We need the large gear between the motor pinion and the hollow reducer of a robot's upright axis; 400 a year.

Take the reducer's input face as zero, upward. From it rises a 76 mm spigot, 22 mm tall, and it has six M6 threads on a 98 mm circle. The pinion has 24 teeth, module 2, 20° pressure angle, stands 102 mm from the axis and is toothed from -1 to 19 mm. The housing round the gear is 170 mm in bore, with its roof at 22 mm. Cables pass up the middle, inside the spigot.

Peak torque on the gear is 68 N m, in both directions, at up to 920 rpm. It runs in grease, for the life of the robot.

The 102 mm centre distance and the 24-tooth pinion leave 78 teeth, 160 mm over the tips. That clears the housing by 5 mm all round. The face is 18 mm wide, so the pinion overlaps it by 1 mm at each end.

At 68 N m the teeth carry 68 / 0.078 = 870 N. Contact stress is about 475 × √(870 / (18 × 48) × 1.31) = 550 MPa, which case-hardened 16MnCr5 bears with a wide margin against wear. The blank is turned and drilled, then hobbed and hardened. The 76 mm bore is ground afterwards, because it centres the gear on the spigot.

Six 6.6 mm holes take the M6 screws through an 11 mm web. A recess 114 mm across and 7 mm deep sinks their 6 mm heads below the gear's top face, well under the roof. Friction under the screws carries the torque, so there is no key.

CAD program (build123d, mm):

```python
"""Centre gear. Levels count from the underside of the robot's base: the reducer's input face, zero in the brief, lies at z = 218."""

import math
from typing import NamedTuple
from build123d import *

CENTRE = [(0, 0)]
CUT = Mode.SUBTRACT
WAYS = {"X": Vector(1, 0, 0), "Y": Vector(0, 1, 0), "Z": Vector(0, 0, 1)}
PITCH = {3: 0.5, 4: 0.7, 5: 0.8, 6: 1.0, 8: 1.25, 10: 1.5, 12: 1.75, 14: 2.0}


class Bore(NamedTuple):
    """Round holes, cut from one side, from level top to level floor. Spots are the two other coordinates, in the order x, y, z."""
    side: str
    d: float
    top: float
    floor: float
    spots: list = CENTRE
    kind: str = "mill"  # mill, fit (H7), drill, spot (flat-bottomed drill), ream, tap, or lead (only the chamfer, on a seat that is bored from its other end)
    lead: float = 0  # chamfer at the mouth
    slope: float = 45  # of the chamfer, from the axis
    swing: float = 0  # the holes are turned so far about the x axis


class Slot(NamedTuple):
    """An end mill's width from spot a to spot b."""
    side: str
    d: float
    top: float
    floor: float
    a: tuple
    b: tuple


class Arc(NamedTuple):
    """An end mill's width along a circle of radius r about a spot, anticlockwise from angle a to angle b."""
    side: str
    d: float
    top: float
    floor: float
    at: tuple
    r: float
    a: float
    b: float


class Flat(NamedTuple):
    """A face that is cut back from level top to level floor within bounds (u0, u1, v0, v1)."""
    side: str
    top: float
    floor: float
    bounds: tuple
    pad: bool = False  # it stands between walls


class Turning(NamedTuple):
    """A stepped round piece. Each step is (diameter, level at which it ends), counted up from start."""
    axis: str
    start: float
    outside: list
    inside: list = ()
    chamfer: float = 0.5


class Gear(NamedTuple):
    module: float
    teeth: int
    start: float
    end: float
    shift: float = 0
    backlash: float = 0.06

    @property
    def tip(self):
        return self.module * (self.teeth + 2 + 2 * self.shift)


def point(axis, level, u=0, v=0):
    return Vector({"X": (level, u, v), "Y": (u, level, v), "Z": (u, v, level)}[axis[-1]])


def sign(side):
    return -1 if side[0] == "-" else 1


def way(side):
    return WAYS[side[-1]] * sign(side)


def polar(r, angle, at=(0, 0)):
    return at[0] + r * math.cos(math.radians(angle)), at[1] + r * math.sin(math.radians(angle))


def ring(pcd, count, start=0, at=(0, 0)):
    return [polar(pcd / 2, start + 360 * k / count, at) for k in range(count)]


def rectangle(u0, u1, v0, v1, r=0):
    return [(u0, v0, r), (u1, v0, r), (u1, v1, r), (u0, v1, r)]


def contour(points, radii):
    """A closed wire through the points, each corner rounded by its radius, or chamfered if that is negative."""
    corners = []
    for k, (p, r) in enumerate(zip(points, radii)):
        back, on = (points[k - 1] - p).normalized(), (points[(k + 1) % len(points)] - p).normalized()
        half = math.radians(back.get_angle(on)) / 2
        run = r / math.tan(half) if r > 0 else -r
        corners.append((p + back * run, p + (back + on).normalized() * (r / math.sin(half) - r) if r > 0 else None, p + on * run))
    edges = []
    for (start, middle, end), (following, _, _) in zip(corners, corners[1:] + corners[:1]):
        if middle is not None:
            edges.append(Edge.make_three_point_arc(start, middle, end))
        elif start != end:
            edges.append(Edge.make_line(start, end))
        if (following - end).length > 1e-6:
            edges.append(Edge.make_line(end, following))
    return Wire(edges)


def outline(axis, level, corners):
    """A sketch square to the axis, from corners (u, v) or (u, v, radius)."""
    return Face(contour([point(axis, level, *c[:2]) for c in corners], [c[2] if len(c) > 2 else 0 for c in corners]))


def wrap(axis, level, circles, inset=0):
    """A sketch drawn taut round circles (u, v, radius), anticlockwise; a negative radius is a hollow bend."""
    circles = [(u, v, r - inset) for u, v, r in circles]
    normals = [math.degrees(math.atan2(b[1] - a[1], b[0] - a[0]) - math.acos((a[2] - b[2]) / math.dist(a[:2], b[:2])))
               for a, b in zip(circles, circles[1:] + circles[:1])]

    def on(circle, angle):
        return point(axis, level, *polar(circle[2], angle, circle))

    edges = []
    for k, c in enumerate(circles):
        start, end = normals[k - 1], normals[k]
        sweep = (end - start) % 360 if c[2] > 0 else -((start - end) % 360)
        edges.append(Edge.make_three_point_arc(on(c, start), on(c, start + sweep / 2), on(c, end)))
        edges.append(Edge.make_line(on(c, end), on(circles[(k + 1) % len(circles)], end)))
    return Face(Wire(edges))


CENTRE_GEAR = Gear(2, 78, 218, 236)
GEAR_SPOTS = ring(98, 6)
GEAR_WEB = 229
CENTRE_GEAR_BLANK = Turning("Z", CENTRE_GEAR.start, [(CENTRE_GEAR.tip, CENTRE_GEAR.end)], [(76, GEAR_WEB), (114, CENTRE_GEAR.end)])
GEAR_HOLES = Bore("+Z", 6.6, GEAR_WEB, CENTRE_GEAR.start - 1, GEAR_SPOTS, "drill")


def disc(axis, level, d, at=(0, 0)):
    return Face(Wire.make_circle(d / 2, Plane(point(axis, level, *at), z_dir=WAYS[axis[-1]])))


def pad(sketch, axis, length, mode=Mode.ADD, taper=0):
    extrude(sketch, abs(length), dir=WAYS[axis[-1]] * math.copysign(1, length), taper=taper, mode=mode)


def half_section(axis, profile):
    return Face(contour([point(axis, c[1], c[0] / 2) for c in profile], [c[2] if len(c) > 2 else 0 for c in profile]))


def turn(axis, profile, at=(0, 0), mode=Mode.ADD):
    """Revolves a profile of (diameter, level) or (diameter, level, radius) about the axis."""
    revolve(half_section(axis, profile).moved(Pos(point(axis, 0, *at))), Axis(point(axis, 0, *at), WAYS[axis[-1]]), mode=mode)


def stepped_line(t, steps, outward):
    """The (diameter, level) corners of one side of a turning, its outer corners chamfered."""
    line, level = [], t.start
    for k, (d, end) in enumerate(steps):
        for at, neighbour, inward in ((level, k - 1, 1), (end, k + 1, -1)):
            drop = (d - steps[neighbour][0]) * outward / 2 if 0 <= neighbour < len(steps) else math.inf
            c = min(t.chamfer, drop / 2) if drop > 0.3 else 0
            line += [(d - 2 * c * outward, at), (d, at + c * inward)][::inward] if c else [(d, at)]
        level = end
    return line


def lathe(t):
    inside = stepped_line(t, t.inside, -1) if t.inside else [(0, t.start), (0, t.outside[-1][1])]
    turn(t.axis, stepped_line(t, t.outside, 1) + inside[::-1])


def tap_drill(d):
    return round(d - PITCH[d] + 0.001, 1)


def drilled_to(b):
    """The level to which the drill runs at full diameter."""
    return b.floor - sign(b.side) * {"tap": 2.5 * PITCH.get(b.d, 0), "ream": 1.5}.get(b.kind, 0)


def drill_size(b):
    return tap_drill(b.d) if b.kind == "tap" else round(b.d - 0.2, 2) if b.kind == "ream" else b.d


def hole_profile(b):
    s = sign(b.side)
    profile = [(0, b.top), (b.d + 2 * b.lead, b.top), *([(b.d, b.top - s * b.lead / math.tan(math.radians(b.slope)))] if b.lead else []), (b.d, b.floor)]
    if b.kind in ("tap", "ream"):
        profile += [(drill_size(b), b.floor), (drill_size(b), drilled_to(b))]
    tip = 0.182 * drill_size(b) if b.kind in ("tap", "ream", "drill") else 0
    return profile + [(0, drilled_to(b) - s * tip)]


def cutters(f):
    """What a feature takes away."""
    if isinstance(f, Flat):
        return [Solid.extrude(outline(f.side, f.floor, rectangle(*f.bounds)), way(f.side) * (abs(f.top - f.floor) + 1))]
    if isinstance(f, Slot):
        return [Solid.extrude(wrap(f.side, f.floor, [(*f.a, f.d / 2), (*f.b, f.d / 2)]), way(f.side) * (abs(f.top - f.floor) + 1))]
    if isinstance(f, Arc):
        ends = [polar(f.r, a, f.at) for a in (f.a, f.b)]
        rims = [[polar(f.r + s * f.d / 2, a, f.at) for a in (f.a, (f.a + f.b) / 2, f.b)] for s in (1, -1)]
        caps = [(rims[0][k], polar(f.d / 2, a, end), rims[1][k]) for k, a, end in zip((0, 2), (f.a - 90, f.b + 90), ends)]
        edges = [Edge.make_three_point_arc(*[point(f.side, f.floor, *s) for s in spots]) for spots in rims + caps]
        return [Solid.extrude(Face(Wire(edges)), way(f.side) * (abs(f.top - f.floor) + 1))]
    tool = Solid.revolve(half_section(f.side, hole_profile(f)), 360, Axis((0, 0, 0), WAYS[f.side[-1]]))
    return [tool.moved(Rot(f.swing, 0, 0) * Pos(point(f.side, 0, *s))) for s in f.spots]


def machine(*features):
    """Cuts faces and holes."""
    if features:
        add([tool for f in features for tool in cutters(f)], mode=CUT)


def half_tooth(g, r):
    """Half the angle that an involute tooth of 20 degrees takes at that radius."""
    def involute(a):
        return math.tan(a) - a

    pressure, pitch = math.radians(20), g.module * g.teeth / 2
    thick = g.module * (math.pi / 2 + 2 * g.shift * math.tan(pressure)) - g.backlash
    return math.degrees(thick / (2 * pitch) + involute(pressure) - involute(math.acos(min(pitch * math.cos(pressure) / r, 1))))


def gear_sketch(axis, level, g):
    """With a tooth on the first axis of the sketch."""
    radii = [g.tip / 2 - 2.25 * g.module * (1 - k / 6) for k in range(7)]
    half = [half_tooth(g, r) for r in radii]
    flanks = [[point(axis, level, *polar(r, 360 * k / g.teeth + s * h)) for r, h in zip(radii, half)][::-s] for k in range(g.teeth) for s in (-1, 1)]
    return Face(Wire([e for a, b in zip(flanks, flanks[1:] + flanks[:1]) for e in (Edge.make_spline(a), Edge.make_line(a[-1], b[0]))]))


def hob(axis, g):
    gaps = disc(axis, g.start, g.tip + 2) - gear_sketch(axis, g.start, g)
    pad(gaps.faces(), axis, g.end - g.start, CUT)


def at(side, level, u=0, v=0, spin=0):
    """A place on a face, with z pointing out to that side."""
    across = WAYS["Y"] if side[-1] == "X" else WAYS["X"]
    return Location(Plane(point(side, level, u, v), across, way(side))) * Rot(0, 0, spin)


def on(frame, side, level, spots, part):
    return [frame * at(side, level, *s) * part for s in spots]


with BuildPart() as p:
    lathe(CENTRE_GEAR_BLANK)
    machine(GEAR_HOLES)
    hob("Z", CENTRE_GEAR)

result = p.part
```
